- Function: clamp the fine screen of a French press from below, carry it on the upstroke, and serve as the grip by which the user unscrews the filter.
- Screen (datum: its underside): 0.3 mm cloth in a 95 mm glass bore, within 0.5 mm. A ring of spring coils, centred 44 mm from the axis, sits on top of it.
- Hub: a nut on the axis with a hexagonal tail 6.5 mm across flats, spread from above into a head 8.5 mm across and 1.5 mm high. The head must finish level with the datum.
- Loads: the screen's drag on the upstroke; 0.5 Nm by hand.
- Water flows up through the part and should meet little resistance.
- Hot coffee with grounds, food contact, dishwasher; 500,000 a year.

Little resistance to flow calls for large openings, so the plate is a ring with three spokes. The windows between them open about 2,400 mm².

Thin strip with so much cut away would be floppy if flat. I press it 1.5 mm deep, with the rim and the windows' edges standing up against the screen. Ring and spokes become channels, and the well in the middle takes the hub's 1.5 mm head level with the rim. A hexagonal hole, 6.7 mm across flats, keys the hub against the hand's torque.

The plate is 91 mm across. Its rim supports the screen under the spring and clears the nominal bore by 2 mm. At that radius 0.5 Nm takes only 11 N.

The material is 0.76 mm stainless 304, blanked, pressed and tumbled. Windows with 3 mm corners are pierced after forming.

CAD program (CadQuery, mm):

```python
"""Cross plate, with z = 0 on the underside of its floor; the screen's underside, the brief's datum, lies on the rim at z = 2.26."""

import cadquery as cq
from math import cos, pi, tan

FORM_R = 1.5
CROSS_T, CROSS_D, CROSS_RIM, WELL_H, WINDOW_LAND = 0.76, 91, 3, 1.5, 1.5
SPOKES, SPOKE_W, WINDOW_IN, WINDOW_OUT, WINDOW_CORNER = 3, 11, 12, 34, 3
HUB_AF = 6.5
HUB_PLAY = 0.2


def cross_windows(margin=0):
    """The windows between the spokes, grown by a margin all round."""
    spokes = [
        cq.Location((0, 0, 0), (0, 0, 1), 360 / SPOKES * i) * cq.Location((CROSS_D / 4, 0, 0))
        for i in range(SPOKES)
    ]
    return (
        cq.Sketch()
        .circle(WINDOW_OUT + margin)
        .circle(WINDOW_IN - margin, mode="s")
        .push(spokes)
        .rect(CROSS_D / 2, SPOKE_W - 2 * margin, mode="s")
        .reset()
        .vertices()
        .fillet(WINDOW_CORNER + margin)
        .reset()
    )


def cross_form(rise, radius):
    """All that lies under the sheet, up to so far into its thickness. Rim and windows stand up against the mesh, so that ring and spokes are channels."""
    shift, rim = rise * tan(pi / 8), CROSS_D / 2 - CROSS_RIM

    def inner_edges_at(z):
        return lambda edge: abs(edge.Center().z - z) < 1e-3 and edge.startPoint().Length < radius - 1

    pads = (
        cq.Workplane("XY", origin=(0, 0, rise))
        .placeSketch(cross_windows(WINDOW_LAND + WELL_H + shift))
        .extrude(WELL_H, taper=45)
    )
    return (
        cq.Workplane("XZ")
        .polyline([
            (0, -1),
            (radius, -1),
            (radius, rise + WELL_H),
            (rim - shift, rise + WELL_H),
            (rim - shift - WELL_H, rise),
            (0, rise),
        ])
        .close()
        .revolve(360, (0, 0, 0), (0, 1, 0))
        .union(pads)
        .edges().filter(inner_edges_at(rise))
        .fillet(FORM_R + CROSS_T - rise)
        .edges().filter(inner_edges_at(rise + WELL_H))
        .fillet(FORM_R + rise)
    )


def cross_dish(radius=CROSS_D / 2):
    return cross_form(CROSS_T, radius).cut(cross_form(0, radius))


def cross_openings():
    """The windows between the spokes, and the hexagon that keys the hub."""
    windows = cq.Workplane("XY").placeSketch(cross_windows()).extrude(2 * WELL_H)
    hexagon = cq.Workplane("XY").polygon(6, (HUB_AF + HUB_PLAY) / cos(pi / 6)).extrude(2 * WELL_H)
    return windows.union(hexagon)


plate = cross_dish().cut(cross_openings())

result = plate
```
